- The hand's half of a prosthetic wrist. It turns by hand, without end, in a collar on the forearm.
- Datum: wrist axis, z = 0 at the wrist joint, positive towards the fingers; angles from the little-finger side towards the back of the hand.
- Collar: bore Ø38 from z −32.5 to −4.4, then a recess Ø42.
- A 1 mm PTFE thrust ring, Ø41.4/38.3, lies at z −2.4 to −1.4 under a nut's lip of bore 38.8, and holds the stub in.
- Hand: flat face at z 2.5 with four M3 threads on radius 14, at 134°, 224°, 276° and 316°, screwed from the forearm side.
- Motor tail: Ø16, axis 8 mm to the little-finger side and 2.5 up, reaching z −20.8, with its cable.
- Rear: index plate Ø36 × 2 on two M2 screws, 17.2 apart, pushed towards the fingers by four ball plungers in the collar, 15 to 30 N each; contact socket Ø10 × 8, flange Ø12 × 1, on the axis.
- 50 N pull; 20 N across at z 93; sweat. 300 a year.

Most of the part is round about one axis and runs in a bore, so it is turned from 6061 aluminium, then pocketed on the mill. Hard anodising gives the journal a wearing skin.

The journal is Ø37.9, 0.1 mm under the collar. Behind the flange it is 25.8 mm long, so 20 N at z 93 loads its front end with about 95 N and its rear end with 75 N. The Ø41.6 flange takes the pull and the plungers' push on the thrust ring: 50 N and up to 120 N over some 160 mm² make 1.1 MPa, which PTFE bears.

A Ø17 bed reaches z −22 and swallows the motor's tail, with at least 2 mm of wall outside it. A 6 mm way beside it takes the cable.

The four M3 heads must be reached from behind. One curved slot, 6.3 mm wide, passes them all and stops 3 mm short of the front face, which they clamp. It also takes out weight. The contact socket's seat runs right through, so the plug on its lead can pass.

CAD program (FreeCAD, mm):

```python
"""Wrist stub. The coaxial socket's seat runs right through, so that its plug passes."""

import math
import FreeCAD as App
import Part
from FreeCAD import Vector

THUMB = (24, -14.5)  # its axle
WORM_MODULE = 0.8
WORM_PITCH_D = 10
WHEEL_TEETH = 30
LEAD_ANGLE = math.degrees(math.asin(WORM_MODULE / WORM_PITCH_D))
WHEEL_PITCH_D = WORM_MODULE * WHEEL_TEETH / math.cos(math.radians(LEAD_ANGLE))
WORM = (-7, THUMB[1] + (WHEEL_PITCH_D + WORM_PITCH_D) / 2)
SPUR_MODULE = 0.5
PINION_TEETH = 28
SPUR_TEETH = 32
MOTOR = (WORM[0] + SPUR_MODULE * (PINION_TEETH + SPUR_TEETH) / 2, WORM[1])
FRAME_X = (2.5, 39.2)
MOTOR_BED_D = 17
STUB_D, STUB_FLANGE_D, STUB_FLANGE, STUB_END, STUB_FLOOR = 37.9, 41.6, (-4.2, -2.4), -30, 3
STUB_SCREW_R, FRAME_SCREW_ANGLES, BASE_SCREW_ANGLES = 14, (134, 276), (224, 316)
STUB_BORE, STUB_POCKET_WIDTH, STUB_POCKET_ANGLES, MOTOR_POCKET_FLOOR = 18, 6.3, (100, 316), -22
WIRE_WAY, WIRE_WAY_D = (8.5, 12), 6
DETENT_SCREW_R = 8.6
COAX_SEAT_D = 10.1
COAX_FLANGE_D = 12


def polar(centre, radius, angle):
    return centre[0] + radius * math.cos(math.radians(angle)), centre[1] + radius * math.sin(math.radians(angle))


def hole(d, at, bottom, top):
    return Part.makeCylinder(d / 2, top - bottom, Vector(*at, bottom))


def turned(corners):
    """A body of revolution about Z from its half section (radius, z)."""
    points = [Vector(r, 0, z) for r, z in corners]
    section = Part.Face(Part.makePolygon(points + points[:1]))
    return section.revolve(Vector(0, 0, 0), Vector(0, 0, 1), 360)


def arc_slot(radius, width, start, end, z, height):
    """A round-ended slot along an arc about Z."""
    def arc(*points):
        return Part.Arc(*[Vector(*p, z) for p in points]).toShape()

    centre, middle = (0, 0), (start + end) / 2
    inner, outer = radius - width / 2, radius + width / 2
    first, last = polar(centre, radius, start), polar(centre, radius, end)
    outline = Part.Wire([
        arc(polar(centre, outer, start), polar(centre, outer, middle), polar(centre, outer, end)),
        arc(polar(centre, outer, end), polar(last, width / 2, end + 90), polar(centre, inner, end)),
        arc(polar(centre, inner, end), polar(centre, inner, middle), polar(centre, inner, start)),
        arc(polar(centre, inner, start), polar(first, width / 2, start - 90), polar(centre, outer, start)),
    ])
    return Part.Face(outline).extrude(Vector(0, 0, height))


FRAME_SCREWS = [polar((0, 0), STUB_SCREW_R, a) for a in FRAME_SCREW_ANGLES]
BASE_SCREWS = [polar((0, 0), STUB_SCREW_R, a) for a in BASE_SCREW_ANGLES]
DETENT_SCREWS = [(DETENT_SCREW_R, 0), (-DETENT_SCREW_R, 0)]

journal, flange, seat, face = STUB_D / 2, STUB_FLANGE_D / 2, COAX_SEAT_D / 2, FRAME_X[0]
stub = turned([(seat, MOTOR_POCKET_FLOOR), (STUB_BORE / 2, MOTOR_POCKET_FLOOR), (STUB_BORE / 2, face), (journal - 0.5, face), (journal, face - 0.5), (journal, STUB_FLANGE[1]), (flange, STUB_FLANGE[1]), (flange, STUB_FLANGE[0]),
               (journal, STUB_FLANGE[0]), (journal, STUB_END + 0.5), (journal - 0.5, STUB_END),
               (COAX_FLANGE_D / 2 + 0.1, STUB_END), (COAX_FLANGE_D / 2 + 0.1, STUB_END + 1), (seat, STUB_END + 1)])
stub = stub.cut(hole(MOTOR_BED_D, MOTOR, MOTOR_POCKET_FLOOR, face))
stub = stub.cut(hole(WIRE_WAY_D, WIRE_WAY, MOTOR_POCKET_FLOOR, face))
stub = stub.cut(arc_slot(STUB_SCREW_R, STUB_POCKET_WIDTH, *STUB_POCKET_ANGLES, STUB_END, face - STUB_FLOOR - STUB_END))
for at in (*FRAME_SCREWS, *BASE_SCREWS):
    stub = stub.cut(hole(3.3, at, face - STUB_FLOOR, face))
for at in DETENT_SCREWS:
    stub = stub.cut(hole(2, at, STUB_END, STUB_END + 5))
    stub = stub.cut(hole(1.6, at, STUB_END, STUB_END + 6.3))

result = stub.removeSplitter()
Part.show(result)
```
